- A flat guide on a robot's side guard, on which a spray holder slides up and down and is clamped.
- Datum: y rearward from the wheel axle, z from the road.
- Stainless guard tubes, fixed to the inner face: 12 mm at z = 262 and 8 mm at z = 110, both running along y past y = -34 to 34. From y = 35 the upper one bends inward, clear of the clamp's bolt.
- Holder: slides on the outer face. An 8 mm round bush at y = -22 travels from z = 130 to 190 and must stop at both ends.
- Clamp: M6 bolt with a 6.4 mm square neck at y = 74, from z = 198 to 258. It must not turn, and must not act as the stop.
- Thickness: the bush leaves 3.2 mm under its flange.
- Load: 100 N down, 34.5 mm outside the outer face.
- Paint mist and rain. 80 a year.

Two slots do all the guiding, so the part can be one laser-cut plate of 3 mm 304, which welds to the guard tubes and runs under the bush's flange with 0.2 mm of play.

The bush's slot is 68 × 8.3 mm, and its ends are the stops. The clamp's slot is 6.7 mm wide, so the square neck can't turn. Its round ends would catch the neck's corners early; at 73.8 mm long it still leaves the bush to stop first.

The slots stand 96 mm apart. The bolt sits 68 mm higher than the bush, which keeps the holder from tilting: the slots' play lets it lean 0.25° either way. Each runs in a 24 mm wide leg. The 100 N load gives 3.5 N m of bending. The clamp grips only the rear leg, and the bush's flange has play, so that leg is taken to bear it alone: about 135 MPa in the 17.3 mm beside its slot, where 304 yields at about 205. A slanting bar joins the lower tube to the rear leg, and the middle is cut out to save weight.

The model, in CadQuery:

```python
"""Carrier. x runs to the rear and y up from the road; the ends of the guide's slot stop the holder."""

import cadquery as cq

FOOT_T = 3
LIFT, GUIDE_AT, CLAMP_AT = 60, (-22, 130), (74, 198)  # travel; the brief's y and z of the guide's bush and of the clamp's bolt, at their lowest
GUIDE_D = 8
SLOT_PLAY = 0.3
BOLT_SQUARE = 6.4
CARRIER_LOW, CARRIER_HIGH, CARRIER_BAR, CARRIER_WAIST = 102, 270, 12, 186

(guide, _), (clamp, _), bar = GUIDE_AT, CLAMP_AT, CARRIER_BAR
carrier = (
    cq.Workplane("XY")
    .polyline([(guide - bar, CARRIER_LOW), (bar - guide, CARRIER_LOW), (clamp + bar, CARRIER_WAIST), (clamp + bar, CARRIER_HIGH),
               (guide - bar, CARRIER_HIGH)])
    .close()
    .polyline([(guide + bar, CARRIER_LOW + bar), (-guide, CARRIER_LOW + bar), (clamp - bar, CARRIER_WAIST - 6), (clamp - bar, CARRIER_HIGH - bar - 2),
               (guide + bar, CARRIER_HIGH - bar - 2)])
    .close()
    .extrude(FOOT_T)
    .edges("|Z")
    .fillet(6)
)
for (y, z), d, past in ((GUIDE_AT, GUIDE_D, 0), (CLAMP_AT, BOLT_SQUARE, BOLT_SQUARE + 1)):
    slot = cq.Workplane("XY").center(y, z + LIFT / 2).slot2D(LIFT + d + past, d + SLOT_PLAY, 90).extrude(FOOT_T)
    carrier = carrier.cut(slot)

result = carrier
```
